- One of four planets in the first stage of a drum's gearbox.
- Datum: its motor-side end, z = 0, z toward the output.
- Turns on a hardened steel pin, 6 mm, at about 1,040 rpm. The pin stands 30 mm from the main axis.
- Meshes with a 20-tooth sun and a 60-tooth ring, both glass-filled polyamide, module 1.5, 20° pressure angle.
- The ring's tooth gaps are 0.36 mm under standard all round at z 1 and open at 0.5° toward the output; the sun's teeth thin at the same rate.
- Axial room 9.4 mm, between a still, faced ring 3 mm wide under the pin's axis and a 12.6 mm boss on the carrier.
- Force 13 N a mesh, 32 at stall.
- Splashed with mineral oil at 80 °C.
- 80,000 a year.

Acetal slides well on a steel pin and against glass-filled polyamide, and moulding suits 80,000 a year. At 13 N the stress in an 8 mm face is 13/(8 × 1.5 × 0.32) = 3.4 MPa, so the face can be that short.

The 20 teeth start 0.36 mm undersize and thicken at 0.5° toward the output, like the ring's gaps, so they bear along their whole length.

A solid blank would sink and go out of round as it cools. Instead a rim and a hub are joined by a 2.5 mm web at mid-face, with six 1.5 mm spokes on each side. 

A collar, 12.8 mm across and 1 high, runs on the still ring and keeps the teeth off it. Total length is 9 mm, leaving 0.4 of end play. The bore is 6.15 mm in the middle and flares slightly both ways, being cored from both ends. Two small grooves at the carrier end lead oil to the pin. The other end has none: the collar would shut off a pair there, from z 1 to 3.75, and leave undercuts 0.7 mm deep that hold the core fast.

The model, in FreeCAD:

```python
"""Planet."""

import FreeCAD as App
import Part
from FreeCAD import Vector
from math import acos, asin, cos, degrees, pi, radians, sin, tan

SHELL_L = 340
RIM_L = 11
HUB_L = 26
DRAFT = 0.6
WIDTH = SHELL_L + 2 * RIM_L
NECK_L = 18
MODULE = 1.5
TEETH = 20
FACES = 8, 12, 30  # wider from stage to stage, as the torque grows
AXLES = (6, 16), (6, 20), (8, 45)  # ISO 8734 hardened pins on which the planets turn
PRESSURE_ANGLE, BACKLASH, GEAR_DRAFT = 20, 0.25, 0.5
AXLE_PLAY = 0.15
END_PLAY = 0.4
COLLAR, COLLAR_D, RIM_BORE, WEB_T, SPOKES, SPOKE_T, OIL_WAY = 1, 12.8, 19.6, 2.5, 6, 1.5, 0.7  # planets
CARRIER_T = 10
ANCHOR_T = 6.5
STAGES, RING_TEETH = len(FACES), 3 * TEETH
STAGE_L = [COLLAR + face + END_PLAY for face in FACES]
ANCHOR_AT = WIDTH - HUB_L - 2 - NECK_L - ANCHOR_T
STAGE_AT = [ANCHOR_AT - sum(STAGE_L[k:]) - (STAGES - 1 - k) * CARRIER_T for k in range(STAGES)]
PLANET_AT = [z + END_PLAY / 2 for z in STAGE_AT]
Z_AXIS = Vector(0, 0, 1)


def polar(r, angle):
    return Vector(r * cos(radians(angle)), r * sin(radians(angle)), 0)


def lean(depth, angle=DRAFT):
    return depth * tan(radians(angle))


def around(count, first=0):
    return [first + 360 * k / count for k in range(count)]


def half_section(*points):
    """The (radius, z) outline of a round piece."""
    corners = [Vector(r, 0, z) for r, z in points]
    return Part.Face(Part.makePolygon(corners + corners[:1]))


def gear_outline(teeth, grown):
    """Involute teeth, the first on +x, grown all round by so much; for the ring gear these are its gaps."""
    ring = teeth == RING_TEETH
    addendum, dedendum, thinning = (1.15, 0.7, -BACKLASH / 2) if ring else (0.9, 1.2, BACKLASH / 2)
    pitch_r = MODULE * teeth / 2
    base_r = pitch_r * cos(radians(PRESSURE_ANGLE))
    tip_r, root_r = pitch_r + addendum * MODULE + grown, pitch_r - dedendum * MODULE + grown
    foot_r = root_r if ring else base_r

    def involute(r):
        return tan(acos(base_r / r)) - acos(base_r / r)

    half = (pi * MODULE / 2 - thinning) / (2 * pitch_r) + involute(pitch_r) + grown / base_r
    flank = [(r, degrees(half - involute(r))) for r in (foot_r, (foot_r + tip_r) / 2, tip_r)]
    step = 360 / teeth
    rising, falling = [polar(r, -t) for r, t in flank], [polar(r, t) for r, t in reversed(flank)]
    tooth = [
        Part.Arc(*rising).toShape(),
        Part.Arc(rising[-1], Vector(tip_r, 0, 0), falling[0]).toShape(),
        Part.Arc(*falling).toShape(),
        Part.Arc(falling[-1], polar(root_r, step / 2), polar(foot_r, step - flank[0][1])).toShape(),
    ]
    return Part.Wire([edge.rotated(Vector(), Z_AXIS, a) for a in around(teeth) for edge in tooth])


def swell(station):
    """The ring gear's draft widens its gaps toward the output. The planets' teeth thicken with them and the suns' thin, so all flanks bear over the whole face."""
    return lean(station - STAGE_AT[-1], GEAR_DRAFT)


def gear_body(teeth, station, length, way=1):
    """Drafted teeth that begin at this station; way is -1 for a sun."""
    outlines = [gear_outline(teeth, way * swell(station + z)).translated(Vector(0, 0, z)) for z in (0, length)]
    return Part.makeLoft(outlines, True, True)


def pocket_outline(inset, z):
    """The opening between the first two spokes, drawn in all round by so much."""
    inner, outer, half = COLLAR_D / 2 + inset, RIM_BORE / 2 - inset, SPOKE_T / 2 + inset
    step = 360 / SPOKES
    a, b = degrees(asin(half / inner)), degrees(asin(half / outer))
    outline = Part.Wire([
        Part.LineSegment(polar(inner, a), polar(outer, b)).toShape(),
        Part.Arc(polar(outer, b), polar(outer, step / 2), polar(outer, step - b)).toShape(),
        Part.LineSegment(polar(outer, step - b), polar(inner, step - a)).toShape(),
        Part.Arc(polar(inner, step - a), polar(inner, step / 2), polar(inner, a)).toShape(),
    ])
    return outline.translated(Vector(0, 0, z))


stage = 0

face, bore = FACES[stage], (AXLES[stage][0] + AXLE_PLAY) / 2
length, deep = COLLAR + face, (face - WEB_T) / 2

planet = gear_body(TEETH, PLANET_AT[stage] + COLLAR, face).translated(Vector(0, 0, COLLAR))
planet = planet.fuse(Part.makeCylinder(COLLAR_D / 2, COLLAR)).removeSplitter()

taper = lean(deep, 0.8)
pocket = Part.makeLoft([pocket_outline(0, COLLAR), pocket_outline(taper, COLLAR + deep)], True, True)
pockets = [pocket.rotated(Vector(), Z_AXIS, a) for a in around(SPOKES)]
# grooves lead oil to the pin, at the carrier end only: behind the collar they would be undercuts
grooves = [Part.makeCone(OIL_WAY, OIL_WAY - taper, deep, polar(bore, a) + Vector(0, 0, COLLAR)) for a in around(2, 60)]
planet = planet.cut(Part.makeCompound(pockets))
recess = Part.makeCompound(pockets + grooves)
planet = planet.cut(recess.rotated(Vector(0, 0, (COLLAR + length) / 2), Vector(1, 0, 0), 180))

pin_hole = half_section((0, 0), (bore + lean(COLLAR + deep), 0), (bore, COLLAR + deep), (bore, length - deep), (bore + lean(deep), length), (0, length))
planet = planet.cut(pin_hole.revolve(Vector(), Z_AXIS, 360))

result = planet.removeSplitter()
Part.show(result)
```
